A small gearbox with a 200 W motor on its back stands shaft down in a robot's arm, and this part holds it on four posts and lets its belt be tensioned by 3 mm either way. From the gearbox axis, the gearbox has a Ø35 pilot and four M4 threads on Ø44, on the diagonals; the posts' flat tops, with M5 threads, stand 21 mm along the belt and 42 mm across it. The belt pulls up to 473 N, the motor's heat has to reach the posts since there is no fan, and there is 38 mm of room along the belt and 56 mm across; 800 a year.

A flat plate does all of this: 66 x 104 mm of 6061, 6.35 mm thick, laser cut. With 3 mm of travel it reaches 36 mm along the belt, inside the 38 mm of room.

Tension comes from the four post holes, which are slots 6.4 mm wide with 6 mm between end centres. The M5 screws clamp the plate wherever the belt is tight. About 6 mm of metal remains outside each slot.

Aluminium is chosen for the heat, and the plate stays bare, since paint or a coating would sit in the heat's path at both joints. Thermal paste can fill what gap is left.

The middle hole is 35.3 mm for the pilot. The gearbox's screw holes come within 2.1 mm of it, so I have them drilled in a jig after cutting instead of burning them so close to an edge.

CAD program (CadQuery, mm):

```python
"""Roll plate."""

import math
import cadquery as cq


def circle_of(pcd, angles):
    return [(pcd / 2 * math.cos(math.radians(a)), pcd / 2 * math.sin(math.radians(a))) for a in angles]


def corners(dx, dy, x=0):
    return [(x + dx, dy), (x - dx, dy), (x - dx, -dy), (x + dx, -dy)]


CLEAR = {3: 3.4, 4: 4.5, 5: 5.5, 6: 6.6, 8: 9}
PLATE = 6.35
DIAGONALS = range(45, 360, 90)
PLANETARY = dict(pilot=35, screws=circle_of(44, DIAGONALS))
POST = dict(at=corners(21, 42))
MOTOR_PLATE = (66, 104, 6)
MOTOR_SLOT = (6, 6.4)

thick = PLATE
pilot = PLANETARY["pilot"]
length, width, radius = MOTOR_PLATE
travel, slot_width = MOTOR_SLOT

result = (
    cq.Workplane("XY")
    .box(length, width, thick, centered=(True, True, False))
    .edges("|Z")
    .fillet(radius)
    .faces(">Z")
    .workplane(origin=(0, 0, 0))
    .hole(pilot + 0.3)
    .faces(">Z")
    .workplane(origin=(0, 0, 0))
    .pushPoints(PLANETARY["screws"])
    .hole(CLEAR[4])
    .faces(">Z")
    .workplane(origin=(0, 0, 0))
    .pushPoints(POST["at"])
    .slot2D(travel + slot_width, slot_width)
    .cutThruAll()
)
```
